- Carries one of the two undriven rear plates of a claw's jaws, which swing through 75°.
- The jaw plate is 1.5 mm thick with a 5 mm hole. Its near face lies nominally 4.0 mm from the claw's rear plate, which is the datum.
- That distance varies with the servo, frame and cross members, by up to about 1 mm. The jaw must follow it freely.
- An M3 screw passes through the rear plate; a 7 mm washer and a lock nut close the outer end and are tightened hard.
- Side load from the jaw: about 20 N.
- Two to a claw, so 4,000 a year.

Here the jaw's place along its axis is set elsewhere, so the pivot must guide it sideways and leave it loose lengthwise. A plain tube does that: no shoulder, one diameter, turned from brass C360 bar and parted off, with the second end faced in a collet.

It is 6.7 mm long. The nominal jaw position and thickness take 5.5 mm, which leaves 1.2 mm toward the washer for the expected scatter. Toward the plate there is more room still. A shoulder like that of a located pivot would fight the cross members that already fix the jaw.

The outside is 4.8 mm, 0.2 mm smaller than the jaw's hole, so the plate does not jam if it sits slightly askew. The pressure is only 20 / (4.8 × 1.5) = 2.8 MPa.

The 3.2 mm bore passes the screw and leaves a 0.8 mm wall. Both ends have 0.3 mm chamfers, so the nut clamps on a ring 0.5 mm wide.

The model, in CadQuery:

```python
"""Pivot sleeve."""

import cadquery as cq

SHEET = 2
M3_CLEAR = 3.2
EAR_T = 2.5
HORN_TOP = 18.5
PILLAR_L = 10
FRAME_HALF = 22  # inner face of the claw's rear plate, from the middle of the claw
JAW_INSIDE = FRAME_HALF - PILLAR_L - EAR_T + HORN_TOP
JAW_SHEET = 1.5
BUSH_CHAMFER = 0.3
SLEEVE_D, SLEEVE_END_PLAY = 4.8, 1.2
SLEEVE_L = JAW_INSIDE - FRAME_HALF - SHEET + JAW_SHEET + SLEEVE_END_PLAY


def end_rims(part):
    """The outer edges of the two ends of a solid turned piece."""
    return part.faces("<Z or >Z").edges()


sleeve = cq.Workplane("XY").circle(SLEEVE_D / 2).extrude(SLEEVE_L)
sleeve = end_rims(sleeve).chamfer(BUSH_CHAMFER)
sleeve = sleeve.faces(">Z").workplane().hole(M3_CLEAR)

result = sleeve
```
